A robotic arm has three hinges, each with a 12 mm pin. On both sides of each hinge a 4 mm gap between a bearing and the next link's plate has to be filled.

- One side of the gap is a ball bearing, flush with the plate or block that holds it: 12 x 24 mm at two hinges, 12 x 28 mm at the third. The inner rings are 15.8 and 17.1 mm across.
- The other side is a flat aluminium plate, which turns with the pin.
- A screw in the pin clamps the whole stack with up to 9 kN.
- Only the inner ring may be touched. The bearing's holder must not be able to creep sideways off the outer ring.
- The arm works outdoors, in dust.
- Six are needed a year, the same for all hinges.

The two jobs need two diameters. A nose 15.6 mm across and 0.3 mm high presses on the inner ring alone, and fits the smaller ring as well as the larger. Behind it the washer widens to 30 mm. This rim stands 0.3 mm off the bearing and overlaps the holder by 3 mm round the 24 mm bearing and by 1 mm round the 28 mm one, so the holder cannot creep off.

With a 12.2 mm bore, the nose has 74 mm² of face. The screw's 9 kN put 9,000 / 74 = 121 MPa on it. Plastic would yield there, while stainless steel holds and needs no plating.

The washer is 4 mm thick over its nose and turned in two set-ups. The wide back spreads the clamping force over the aluminium plate.

The part in build123d (millimetres):

```python
"""Joint washer."""

from build123d import *

LEAD_IN = 0.5
PLATE_T = 6
OUTER_GAP = 74
INNER_GAP = 54
WASHER_T = (OUTER_GAP - INNER_GAP) / 2 - PLATE_T
PIN_D = 12
WASHER_D = 30


def half_section(*corners):
    """A turned piece's section, from corners (r, z), (r, z, chamfer) or (r, z, 0, radius)."""
    with BuildSketch(Plane.XZ) as sketch:
        with BuildLine():
            Polyline(*[corner[:2] for corner in corners], close=True)
        make_face()
        for r, z, *edge in corners:
            corner = sketch.vertices().sort_by_distance((r, z))[0]
            if len(edge) == 1:
                chamfer(corner, edge[0])
            elif edge:
                fillet(corner, edge[1])
    return sketch.sketch


bore = PIN_D / 2 + 0.1
with BuildPart() as washer:  # its nose bears on the inner ring; its rim keeps the plate on the outer one
    revolve(half_section((bore, 0), (7.8, 0), (7.8, 0.3), (WASHER_D / 2, 0.3), (WASHER_D / 2, WASHER_T, LEAD_IN), (bore, WASHER_T, 0.3)), Axis.Z)

result = washer.part
```
